- Output of a toy's steering gearbox: turns the steering arm and an angle sensor together.
- Distances run forward along its axis from the cover's inner face, in mm.
- Cover bore 3.15, from 0 to 2.6.
- Sensor rotor from 2.9 to 5.0: bore for a 4 mm D shaft, 3.5 over the flat.
- Driving pinion: acetal, 10 teeth, module 0.5, shift +0.3, from 13.6 to 21.6, axis 15 away. Ratio 5:1.
- The pinion is one piece with a wheel 20.7 across, from 10.1 to 13.6, which comes within 4.65 of this part's axis.
- Case bore 6.7, from 21.8 to 27.2.
- Steering arm: pushed on from the front at 27.5, held by a 2 mm screw; its socket ends at 32.
- Motion: 28° one way, 34° the other. Torque up to 0.53 N m.
- It goes in from the rear. 60,000 needed a year.

A full wheel would waste room, since the arm swings only 62°. Five to one asks for the pitch of 50 teeth; I keep 46.8° either side of the middle, which leaves 13°, nearly two teeth, beyond the larger lock.

Shaft and teeth are one nylon moulding, so nothing can slip between the teeth and the shaft's two ends. The teeth are 7.4 mm wide. They carry 525/12.5 = 42 N, about 30 MPa at the root with a form factor of 0.38. A pocket behind them leaves a 2 mm web and a rim, to avoid sinks.

Forward of the teeth a 6.6 mm journal fills the case bore. It ends in a hexagon of 5.4 mm across flats for the arm: 525 N mm on about 30 mm³ is 18 MPa. A 1.55 mm hole takes the arm's screw.

Toward the rear the shaft steps down through a ribbed shank to the sensor's D and the small journal. Each step is smaller, so the sensor slips on last.

CAD program (CadQuery, mm):

```python
"""Sector. Along z, forward, from the rear face of its teeth, which lies 14.2 forward of the cover's inner face; it is drawn straight ahead. Its rear end turns the sensor."""

from math import acos, cos, degrees, pi, radians, sin, sqrt, tan
import cadquery as cq

DRAFT = 0.6
SMALL_PILOT = 1.55
SECTOR_WHEEL = (50, 0.5, -0.3)
BACKLASH = 0.08
BOX_FRONT = -22
BOX_REAR = 5.2
STEER_GEAR_DROP = 10.7
SECTOR_Y = -9
SECTOR_SHAFT_D, SECTOR_AF, SECTOR_FACE, SECTOR_HALF, SECTOR_JOURNAL, SECTOR_END = 6.6, 5.4, 7.4, 46.8, 3, -26.8
SENSOR = (11, 12, 2.1)
SENSOR_Y = 2.3
SENSOR_SHAFT = (4, 3.5)
SECTOR_MID = -STEER_GEAR_DROP


def polar(r, angle):
    return r * cos(radians(angle)), r * sin(radians(angle))


def turned(profile):
    """Revolves points (radius, place along the axis) about z."""
    return cq.Workplane("XZ").polyline(profile).close().revolve(360, (0, 0, 0), (0, 1, 0))


def toothed(gear):
    """A sector of an involute spur gear, 20 degrees, with a tooth on its middle line."""
    teeth, module, shift = gear
    pitch = teeth * module / 2
    base, tip, root = pitch * cos(radians(20)), pitch + (1 + shift) * module, pitch - (1.25 - shift) * module
    involute = lambda r: tan(acos(base / r)) - acos(base / r)
    half = lambda r: degrees((pi / 2 * module + 2 * shift * module * tan(radians(20)) - BACKLASH / 2) / (2 * pitch) + involute(pitch) - involute(max(r, base)))
    low = max(base, root)
    middle = low + 0.4 * (tip - low)
    # the sector ends halfway across the flat floor of a gap
    floor = root * cos(radians(180 / teeth - half(low)))
    side = int(SECTOR_HALF * teeth / 360)
    profile = cq.Workplane("XY").lineTo(*polar(floor, SECTOR_MID - SECTOR_HALF))
    for k in range(-side, side + 1):
        at = SECTOR_MID + 360 * k / teeth
        profile = (
            profile.lineTo(*polar(root, at - half(low)))
            .lineTo(*polar(low, at - half(low)))
            .threePointArc(polar(middle, at - half(middle)), polar(tip, at - half(tip)))
            .lineTo(*polar(tip, at + half(tip)))
            .threePointArc(polar(middle, at + half(middle)), polar(low, at + half(low)))
            .lineTo(*polar(root, at + half(low)))
        )
    return profile.lineTo(*polar(floor, SECTOR_MID + SECTOR_HALF)).close()


r, j, web = SECTOR_SHAFT_D / 2, SECTOR_JOURNAL / 2, SECTOR_FACE - 2
rear, journal, seat, shoulder, end = (SECTOR_Y - y for y in (BOX_REAR - 0.2, SENSOR_Y + 0.1, SENSOR_Y - SENSOR[2] - 0.3, BOX_FRONT - 0.3, SECTOR_END))

sector = toothed(SECTOR_WHEEL).extrude(SECTOR_FACE)

corners = [polar(radius, SECTOR_MID + a) for radius, a in ((4.6, -24), (10, -36), (10, 0), (10, 36), (4.6, 24))]
recess = cq.Sketch().polygon([*corners, corners[0]]).vertices().fillet(0.6)
sector = sector.cut(cq.Workplane("XY").placeSketch(recess).extrude(web, taper=DRAFT))

sector = sector.union(turned([(0, 0), (2.5, 0), (2.6, web), (4.6, web), (4.6, SECTOR_FACE), (r + 0.02, SECTOR_FACE), (r - 0.05, shoulder), (0, shoulder)]))
sector = sector.union(
    cq.Workplane("XY", origin=(0, 0, shoulder)).polygon(6, 2 * SECTOR_AF / sqrt(3)).extrude(end - shoulder, taper=DRAFT)
)

for size in ((2 * r + 0.4, 1.8), (1.8, 2 * r + 0.4)):  # a ribbed shank
    sector = sector.union(cq.Workplane("YX", origin=(0, 0, web)).rect(*size).extrude(web - seat, taper=DRAFT))
sector = sector.union(cq.Workplane("YX").circle(SENSOR_SHAFT[0] / 2 + 0.1).extrude(-seat, taper=DRAFT))

# The sensor's shaft, with its flat toward +x.
d, over_flat = SENSOR_SHAFT
flat = over_flat - d / 2
half_flat = sqrt((d / 2) ** 2 - flat**2)
sector = sector.union(
    cq.Workplane("XY", origin=(0, 0, journal))
    .moveTo(flat, half_flat)
    .threePointArc((-d / 2, 0), (flat, -half_flat))
    .close()
    .extrude(seat - journal)
)
sector = sector.union(turned([(0, rear), (j - 0.4, rear), (j - 0.02, rear + 0.4), (j - 0.02, journal), (0, journal)]))

# A cored hole with a lead-in
pilot = SMALL_PILOT / 2
sector = sector.cut(turned([(0, end), (pilot + 0.3, end), (pilot, end - 0.3), (pilot, end - 15), (0, end - 15)]))

result = sector
```
